- Wanted: the rear cover of a robot thumb's drive housing, 100 a year, for indoor use and handling loads.
- Datum: the knuckle's centre; x across, y to the back, z to the tip.
- The frame is 29 mm wide. Its knuckle head, of 8.3 mm radius about the y axis, spans y 12 to 21.2; below the axis its flanks run straight down at x ±8.3. A screw behind it, on that axis, must stay reachable.
- The thumb moves in front of y 12, above z −7.5. Low down, beside the M1.6 screws, only its yoke moves, within 11.6 mm of the y axis. The thumb's 0.9 mm cable comes down behind the yoke at x −9.3 and must be let in over the frame's top, just behind y 12.
- Motors and belts reach x ±14.8 and, up to z −31, y 29.8. The corners of the motors' nuts reach x ±15.1 and y 30.1.
- The arm's foot lies below: underside at z −69.5, from y 2.4 to 28.
- Threads in the frame: M2 along y at (±12.8, 16.5, −11.2); M1.6 along z at (±11.9, 9.2, −7.5).
- A front cover, 34 mm wide, ends at y 4.4.

The cover has to wrap a round head, three motors and a foot, and it carries nothing. Printed PA12 with 1.5 mm walls gives that shape without tooling.

Inside, the back wall lies at y 30.5, 0.7 mm behind the belts and 0.4 mm behind the rear motor's nut. It stays upright past the motors' ends and then leans forward, because the knuckle head is shallower. The floor passes 0.3 mm under the arm's foot and can stay closed there, apart from two 2 mm holes. Its rounding into the back wall is small, 2.5 mm inside and 4 mm outside, and so keeps the 0.3 mm up to the foot's rear edge. With 4 mm inside, that edge would have only 0.01 mm, and a printed cover would foul it.

On top, round shoulders blend into a hood of 10 mm radius, which clears the head's crown by 0.2 mm. The hollows beside the hood have an outer radius of 3 mm, which gives the head's flanks 0.2 mm too; at 3.2 mm they would touch. The hood starts at y 12.2, behind the moving thumb, and has a 4 mm hole for a driver to the knuckle's screw.

Two M2 screws go in from behind, in grooves that open through the shoulders and end in 1.5 mm seats on the frame. In front of the hood, two lips reach over the frame's top and take the M1.6 screws. They are 1.3 mm thick and lie flat on the frame at z −7.5. If their undersides followed the hollows, they would touch it only near x ±13 and thin to 0.4 mm at the inner edges. Those edges stand at x ±10.3, 0.4 mm from the yoke; at x ±10 it would pass them at less than 0.2 mm. That leaves the thumb's cable a way in, 2 mm wide, between head and lip. Their holes are 1.8 mm, to allow for printing tolerance.

The part in CadQuery (millimetres):

```python
"""Thumb back shell."""

import math
import cadquery as cq

STOP_TOP = -7.5
HEAD_Y = 12
HOOD_SCREW = (12.8, 16.5, -11.2)  # where the housing's screws enter the thumb's frame, on its right
LIP_SCREW = (11.9, 9.2, STOP_TOP)  # set back, so that a straight driver passes the yoke
WALL = 1.5
HOOD, HOOD_HOLE = 10, 4
PRINT_CLEAR = 1.8
CASE_HALF, CASE_SEAM, CASE_BACK, CASE_TOP, CASE_BOTTOM, CASE_SHOULDER = 17, 4.5, 32, STOP_TOP + WALL, -71.3, 4


def front(y):
    """Sketch in (x, z); extrudes toward -y."""
    return cq.Workplane("XZ", origin=(0, y, 0))


def plan(z):
    return cq.Workplane("XY", origin=(0, 0, z))


def plus(a, b):
    return (a[0] + b[0], a[1] + b[1])


def turned(p, angle):
    c, s = math.cos(math.radians(angle)), math.sin(math.radians(angle))
    return (p[0] * c - p[1] * s, p[0] * s + p[1] * c)


def heading(a, b=(0, 0)):
    return math.degrees(math.atan2(a[1] - b[1], a[0] - b[0]))


def strung(circles):
    """The sketch inside a string drawn anticlockwise round circles (u, v, r); a negative r makes a hollow, 0 a corner."""
    lines = []
    for a, b in zip(circles, circles[1:] + circles[:1]):
        way = heading(b, a) - math.degrees(math.asin((b[2] - a[2]) / math.dist(a[:2], b[:2])))
        lines.append((plus(a, turned((0, -a[2]), way)), plus(b, turned((0, -b[2]), way)), way))
    edges = []
    for (start, end, way), following in zip(lines, lines[1:] + lines[:1]):
        if math.dist(start, end) > 1e-5:
            edges.append(cq.Edge.makeLine(cq.Vector(*start), cq.Vector(*end)))
        if math.dist(end, following[0]) > 1e-5:
            edges.append(cq.Edge.makeTangentArc(cq.Vector(*end), cq.Vector(*turned((1, 0), way)), cq.Vector(*following[0])))
    return cq.Sketch().face(cq.Wire.assembleEdges(edges))


def both(half):
    """An outline that is symmetric about u = 0, from its right half, bottom to top."""
    return half + [(-p[0], *p[1:]) for p in half[::-1] if p[0]]


def paired(p):
    """A point and its mirror image in x."""
    return [(s * p[0], *p[1:]) for s in (-1, 1)]


def case_form(wall):
    """The thumb housing's outer body behind the seam, or with wall the room in it, in the thumb's frame."""
    half, face, back, bottom = CASE_HALF - wall, CASE_SEAM + 0.1 - wall, CASE_BACK - wall, CASE_BOTTOM + wall
    return (
        cq.Workplane("YZ", origin=(-half, 0, 0))
        .polyline([(face, bottom), (back, bottom), (back, -25), (back - 11.5, 20), (face, 20)])
        .close()
        .extrude(2 * half)
        .edges("|X and >Y").edges("<Z").fillet(4 - wall)
        .edges("|X and >Y").edges(">Z").fillet(25 - wall)
        .faces("<X or >X").edges("not(>Z or <Y)").fillet(3.2 - wall)
    )


def case_top(wall):
    """The thumb housing from behind: round shoulders that blend into the hood."""
    half, r, valley = CASE_HALF - wall, CASE_SHOULDER - wall, 3
    shoulder, hollow = (CASE_HALF - CASE_SHOULDER, CASE_TOP - CASE_SHOULDER, r), (CASE_HALF - CASE_SHOULDER, CASE_TOP + valley + 0.01, -valley - wall)
    return strung(both([(half, CASE_BOTTOM - 1, 0), shoulder, hollow, (0, 0, HOOD - wall)]))


def case_body(wall):
    return case_form(wall).intersect(front(CASE_BACK).placeSketch(case_top(wall)).extrude(CASE_BACK))


CASE_SEAT, SCOOP_WALL, CASE_LIP, LIP_TOP, CASE_NOTCH = 1.5, 0.9, 10.3, CASE_TOP - 0.2, -22.5
HOOD_SCOOP = 2.1


def scoops(y, r, lean=25):
    """The two grooves that lead out of the housing's edges from the hood's screws, from y backward."""
    middle = plus(HOOD_SCREW[::2], turned((4, 0), lean))
    groove = front(y).center(*middle).slot2D(8 + 2 * r, 2 * r, lean).extrude(-20)
    return groove.mirror("YZ", union=True)


outer = case_body(0)

room = (
    case_body(WALL)
    # ends level with the frame's stops, so that the lips lie flat on them
    .cut(plan(STOP_TOP).box(2 * CASE_HALF, HEAD_Y, 20 - STOP_TOP, centered=(True, False, False)))
    # walls of the scoops, whose ends bear on the frame
    .cut(scoops(HOOD_SCREW[1], HOOD_SCOOP + SCOOP_WALL))
)

shell = (
    outer.cut(room)
    # the hood starts behind the yoke
    .cut(plan(LIP_TOP).box(2 * CASE_HALF, HEAD_Y + 0.2, 20 - LIP_TOP, centered=(True, False, False)))
    # open for the rods and the bending thumb; lips reach over the frame's stops
    .cut(plan(CASE_NOTCH).box(2 * CASE_LIP, HEAD_Y + 0.2, 30, centered=(True, False, False)))
    .cut(scoops(HOOD_SCREW[1] + CASE_SEAT, HOOD_SCOOP))
    .cut(front(HOOD_SCREW[1]).pushPoints(paired(HOOD_SCREW[::2])).circle(2.3 / 2).extrude(-CASE_SEAT))
    .cut(plan(STOP_TOP).pushPoints(paired(LIP_SCREW[:2])).circle(PRINT_CLEAR / 2).extrude(WALL))
    .cut(front(CASE_BACK).circle(HOOD_HOLE / 2).extrude(10))
    .cut(plan(CASE_BOTTOM - 1).pushPoints(paired((2.7, CASE_BACK - 4))).circle(2 / 2).extrude(4))
)

result = shell
```
